Two of these plates, 68 mm apart inside, form the frame of one track on a robot chassis. They hold the fixed pins of the suspension. Positions are (x forward, z above ground) in mm.

- Arm pins, 15.97 mm spigots: x = -238, -73, 92, 257 and 422, all at z = 209.2.
- Shock pins, 12 mm: (-348.1, 279.7), (-185.3, 281.3), (-20.3, 281.3), (144.7, 281.3), (289.2, 261.4), (238, 313).
- Roller axles, 12 mm: (-225, 325), (93, 329). Stop pin, 12 mm: (351, 224).
- Hull carriers' sleeves, 24.97 mm: (-239, 270), (218, 270).
- Wheels turn 8 mm outside the plate's inner face.
- Stay within x = -410 and z = 150 to 349. A 24 mm spacer crosses the plate, with its axis anywhere between z = 279 and the line from (426, 273) to (490, 261).
- The arms' lower shock pins have 14 mm screw heads that reach up to 2.9 mm into the plate's thickness, so its edge must clear them. From hanging to full bump they swing from (-281, 174) to (-289, 187) on the rear arm, from (-105, 185) to (-110, 195) on the second, likewise 165 and 330 mm further forward on the next two, and from (356, 156) to (344, 175) on the front arm.
- A bottoming shock puts 4 kN on one plate's hole.
- Mud, rain and stones.
- 240 a year.

Sixteen pins, axles and sleeves have to line up across two plates, so the plate is flat, laser-cut from 5 mm S355, and its holes are reamed in a jig. They are 0.03 mm over their 16, 12 and 25 mm nominal sizes, so the pins push in by hand. Nothing is handed, and one shape serves all four places.

The worst load is 4 kN on a 12 mm spigot. Over 4 mm of contact that is 83 MPa, far below the steel's yield. Five millimetres also leaves 3 mm to the turning wheels.

The lower edge dips into a lobe round each of the four rear arm pins, and between them stays 8 mm clear of the arms' screw heads at full bump. At the top, two 14 mm radius bosses carry the roller axles and end at z = 343 at most, inside the limit. The front edge slopes back to leave the idler's spacer its path. Seven windows take out metal between the pins. Two spare 8.4 mm holes flank the shock pin at (238, 313). Brushed edges hold the white powder coat; the reamed holes are masked.

CAD program (FreeCAD, mm):

```python
"""Side plate, drawn lying flat: X is forward, Y is the brief's z (height above ground), and the thickness runs along Z."""

import FreeCAD as App
import Part
from FreeCAD import Vector
from math import cos, radians, sin, sqrt, tan


def polar(start, length, angle):
    return (start[0] + length * cos(radians(angle)), start[1] + length * sin(radians(angle)))


def between(a, b):
    """Where b lies, seen from a."""
    return (b[0] - a[0], b[1] - a[1])


ORIGIN = (0, 0)
BOTH = (1, -1)
BREAK = 0.25  # brushed off the cut edges of sheets that are too large for the tumbler
BELT = 12
TREAD_HIGH = 14
ROAD_D = 130
WHEEL_Z = TREAD_HIGH + BELT + ROAD_D / 2
LAST_WHEEL_X, WHEEL_STEP = -420, 165
ROAD_WHEELS = [(LAST_WHEEL_X + k * WHEEL_STEP, WHEEL_Z) for k in range(5)]
ROLLERS = [(-225, 325), (93, 329)]
CARRIERS = [(-239, 270), (218, 270)]
STOP_PIN = (351, 224)
ARM_LONG, ARM_SLOPE = 217, 33
END_SWING, MIDDLE_SWING = (-6, 9.5), (-3.5, 12)
MIDDLE_EYE = 40
REAR_EYE = 56
FRONT_EYE = 85
PIVOTS = [polar(wheel, ARM_LONG, ARM_SLOPE) for wheel in ROAD_WHEELS]
PLATE = 5
AXLE_HOLE, PIN_HOLE, SPARE_HOLE = 12.03, 16.03, 8.4
SHOCK_LONG = 125
END_LEAN = 122
MIDDLE_LEAN = 130
# eye, lean and swing of each arm
ARMS = [(REAR_EYE, END_LEAN, END_SWING), *3 * [(MIDDLE_EYE, MIDDLE_LEAN, MIDDLE_SWING)], (FRONT_EYE, END_LEAN, END_SWING)]


def fitted_length(eye, lean, swing):
    """Between the eyes of an arm's shock, which is at its full length when the arm hangs."""
    drop = polar(ORIGIN, eye, ARM_SLOPE - swing[0] - lean)
    along, aside = between(polar(ORIGIN, eye, ARM_SLOPE - lean), drop)
    return sqrt(SHOCK_LONG ** 2 - aside ** 2) - along


LOWER_EYES = [polar(pivot, -eye, ARM_SLOPE) for pivot, (eye, lean, swing) in zip(PIVOTS, ARMS)]
UPPER_EYES = [polar(lower, fitted_length(eye, lean, swing), lean) for lower, (eye, lean, swing) in zip(LOWER_EYES, ARMS)]
TENSION_ANCHOR, ANCHOR_STEP = (238, 313), 16
PLATE_TAIL = [(-388, 306), (-383, 261), (-388, 216), (-328, 182), (-310, 210)]
PLATE_LOBE = [(-24, 1), (-18, -13), (-6, -22), (24, -22), (36, 1)]  # about a pivot
PLATE_CHIN = [(290, 196), (396, 196), (408, 186), (436, 186), (448, 200), (448, 222), (410, 261), (334, 261), (322, 266), (316, 278), (318, 340)]
ROLLER_BOSS, PLATE_CORNER = 14, 2.5
PLATE_WINDOWS = [[(-354, 243), (-284, 243), (-272, 274), (-325, 274)], [(-188, 253), (-140, 253), (-158, 277)],
                 [(-174, 245), (-160, 224), (-132, 245)], [(-97, 261), (-52, 261), (-80, 297), (-124, 297)],
                 [(-6, 239), (43, 239), (25, 262)], [(77, 249), (123, 249), (97, 284), (51, 284)], [(156, 242), (206, 242), (192, 265)]]
CARRIER_HOLE = 25.03


def outline(points, corner):
    """A polygon, with its corners rounded."""
    points = [Vector(x, y, 0) for x, y in points]
    arcs = []
    for k, point in enumerate(points):
        back = (points[k - 1] - point).normalize()
        ahead = (points[(k + 1) % len(points)] - point).normalize()
        half = back.getAngle(ahead) / 2
        reach = corner / tan(half)
        middle = (back + ahead).normalize() * (corner / sin(half) - corner)
        arcs.append((point + back * reach, point + middle, point + ahead * reach))
    edges = []
    for k, arc in enumerate(arcs):
        edges.append(Part.LineSegment(arcs[k - 1][2], arc[0]).toShape())
        edges.append(Part.Arc(*arc).toShape())
    return Part.Face(Part.Wire(edges))


def roller_boss(x, y):
    """A round top on a square foot that reaches down into the plate."""
    r = ROLLER_BOSS
    left, right = Vector(x - r, y, 0), Vector(x + r, y, 0)
    top = Part.Arc(right, Vector(x, y + r, 0), left).toShape()
    foot = Part.makePolygon([left, Vector(x - r, y - 2 * r, 0), Vector(x + r, y - 2 * r, 0), right])
    return Part.Face(Part.Wire([top] + foot.Edges))


def cut_edges(sheet):
    """The edges on both faces of a flat sheet that lies on the XY plane."""
    return [e for e in sheet.Edges if e.BoundBox.ZLength < 0.01]


PLATE_FITS = {PIN_HOLE: PIVOTS, AXLE_HOLE: [*ROLLERS, *UPPER_EYES, TENSION_ANCHOR, STOP_PIN], CARRIER_HOLE: CARRIERS}

lobes = [(x + dx, z + dz) for x, z in PIVOTS[:-1] for dx, dz in PLATE_LOBE]
thickness = Vector(0, 0, PLATE)
plate = outline(PLATE_TAIL + lobes[:-1] + PLATE_CHIN, corner=PLATE_CORNER).extrude(thickness)
for roller in ROLLERS:
    plate = plate.fuse(roller_boss(*roller).extrude(thickness))
plate = plate.removeSplitter()
for window in PLATE_WINDOWS:
    plate = plate.cut(outline(window, corner=1).extrude(thickness))
plate = plate.makeChamfer(BREAK, cut_edges(plate))

spares = [polar(TENSION_ANCHOR, s * ANCHOR_STEP, 0) for s in BOTH]
for d, spots in {**PLATE_FITS, SPARE_HOLE: spares}.items():
    for x, y in spots:
        plate = plate.cut(Part.makeCylinder(d / 2, PLATE + 2, Vector(x, y, -1)))

result = plate
Part.show(result)
```
